Needed 400 times a year: the hub of an undriven robot wheel, 190 mm over the tyre, that turns at up to 50 rpm on two fixed 20 mm stubs whose collars stand 60 mm apart. The wheel's web has a 56 mm bore, and lies 12 to 22 mm to one side of the wheel's middle, with six clearance holes for M8 × 20 screws on a 76 circle. The wheel carries 1.7 kN and up to 1 kN sideways at the floor, close to wet paint and grit.

The side load decides the bearings: 1 kN at 95 mm radius is a moment of 95 N m, so they should stand as far apart as the 60 mm allow. Two 6204, to be ordered with seals, lie flush with the hub's ends, their centres 46 mm apart. The harder loaded one then carries about 2.1 + 0.85 = 3 kN, less than half of its static rating.

The outer rings turn against a load of fixed direction, so they need a tight fit. Their seats are bored to 46.98 for a 47 mm ring, 14 mm deep, and a 41 mm bore between them leaves a shoulder for each.

The outside is 55.96 mm, which centres the wheel's web. A 94 mm flange, 12 mm thick, lies against the web and has six M8 threads; the screws reach 10 mm into it. All of this is round, so the hub is turned from S235 bar in two chuckings and drilled in a jig.

The part in build123d (millimetres):

```python
"""Idler hub."""

import math
from functools import cache
from build123d import *

WHEEL_WIDE = 60
WEB_PCD = 76
WEB_PILOT = 56
WEB_X = (-22, -12)


def level(z):
    return Plane.XY.offset(z)


def polar(pcd, angles, at=(0, 0)):
    """Points on a pitch circle; a number of holes starts half a step from +x."""
    angles = [360 * (k + 0.5) / angles for k in range(angles)] if isinstance(angles, int) else angles
    return [(at[0] + pcd / 2 * math.cos(math.radians(a)), at[1] + pcd / 2 * math.sin(math.radians(a))) for a in angles]


def outline(points):
    """A face through points (u, v) or (u, v, corner radius)."""
    with BuildSketch() as sketch:
        Polygon(*[p[:2] for p in points], align=None)
        for u, v, r in (p for p in points if len(p) > 2 and p[2]):
            fillet(sketch.vertices().sort_by_distance((u, v, 0))[0], r)
    return sketch.sketch


def rounds(plane, points, d, depth, mode=Mode.ADD):
    """Cylinders that stand on a plane; a negative depth goes behind it."""
    with Locations(*[plane * Pos(u, v, depth / 2) for u, v in points]):
        Cylinder(d / 2, abs(depth), mode=mode)


def holes(plane, points, d, depth):
    rounds(plane, points, d, depth, Mode.SUBTRACT)


def turned(points, plane=Plane.XY, mode=Mode.ADD):
    """A solid of revolution about the plane's normal, from points (diameter, height), (diameter, height, chamfer) or (diameter, height, 0, radius)."""
    spots, ring = [Vector(p[0] / 2, p[1]) for p in points], []
    for k, p in enumerate(points):
        ways = [(spots[(k + step) % len(spots)] - spots[k]).normalized() for step in (-1, 1)]
        ring += [(spot.X, spot.Y, *p[3:]) for spot in ([spots[k] + way * p[2] for way in ways] if len(p) == 3 else [spots[k]])]
    revolve(plane * (Plane.XZ * outline(ring)), Axis(plane.origin, plane.z_dir), mode=mode)


WEB_SCREWS = polar(WEB_PCD, 6)


@cache
def make_idler_hub():
    """Carries a wheel that isn't driven, on two bearings 6204."""
    half, body, seat = WHEEL_WIDE / 2, WEB_PILOT - 0.04, 46.98
    with BuildPart() as hub:
        turned([(seat, -half, 0.5), (body, -half, 0.5), (body, WEB_X[1]), (94, WEB_X[1], 0.5), (94, 0, 0.5), (body, 0), (body, half, 0.5), (seat, half, 0.5),
                (seat, half - 14), (41, half - 14), (41, 14 - half), (seat, 14 - half)])
        holes(level(WEB_X[1]), WEB_SCREWS, 8, -WEB_X[1])
    return hub.part


result = make_idler_hub()
```
